Where the canopy of our machine meets its rear wall, each side has a narrow hollow corner that must be closed from below. You design the closing strip.

Take y 0 at the wall's front face, positive to the rear, and z 0 at the canopy's underside. The strip sits between two upright sheets whose facing sides are 26 apart. The outer one has its edge cut along the underside, then round a 90 radius that is tangent to canopy and wall. The inner one will be trimmed to suit you. The ceiling panel in front of it ends just short of y -100, so cover from there back to the wall.

It carries no load, but is seen at eye level and is painted with the canopy. Two per machine, 200 a year, welded in.

The strip only has to look like a continuation of the side sheet, so I use 2 mm DC01, laser cut 26 mm wide to fit between the two sheets, and bent.

Seen from below, it runs flat for 10 mm from y -100 and then curves down with a 90 mm radius on its visible face, the same as the outer sheet's edge. The radius is large for so thin a sheet, so it is formed gradually rather than in one sharp bend.

A full quarter turn would not fit. The sheet's back has a radius of 92 mm, and would run 2 mm into the wall before the visible face became vertical. I stop the curve at 78 degrees, where sin = 90 / 92. There the rear edge just touches the wall, about 71 mm below the canopy, and can be welded and ground. The strip is the same for left and right.

The part in FreeCAD (millimetres):

```python
"""Gusset strip."""

import math
import FreeCAD as App
import Part
from FreeCAD import Vector

SKIN = 2
FOOT_R = 100
HEAD_R = 90
GUSSET_W = 30


def on_bend(r, a):
    """The point at radius r of the bend, at angle a from its top towards the wall."""
    return Vector(0, r * math.sin(a) - HEAD_R, r * math.cos(a) - HEAD_R)


def gusset_section():
    """The curve under the canopy, which ends where the back of its strip meets the wall."""
    angle = math.asin(HEAD_R / (HEAD_R + SKIN))
    near, far = HEAD_R, HEAD_R + SKIN
    near_foot, far_foot = Vector(0, -FOOT_R, 0), Vector(0, -FOOT_R, SKIN)
    near_top, near_mid, near_end = [on_bend(near, a) for a in (0, angle / 2, angle)]
    far_top, far_mid, far_end = [on_bend(far, a) for a in (0, angle / 2, angle)]
    edges = [
        Part.LineSegment(near_foot, near_top).toShape(),
        Part.Arc(near_top, near_mid, near_end).toShape(),
        Part.LineSegment(near_end, far_end).toShape(),
        Part.Arc(far_end, far_mid, far_top).toShape(),
        Part.LineSegment(far_top, far_foot).toShape(),
        Part.LineSegment(far_foot, near_foot).toShape(),
    ]
    return Part.Face(Part.Wire(edges))


result = gusset_section().extrude(Vector(GUSSET_W - 2 * SKIN, 0, 0))
Part.show(result)
```
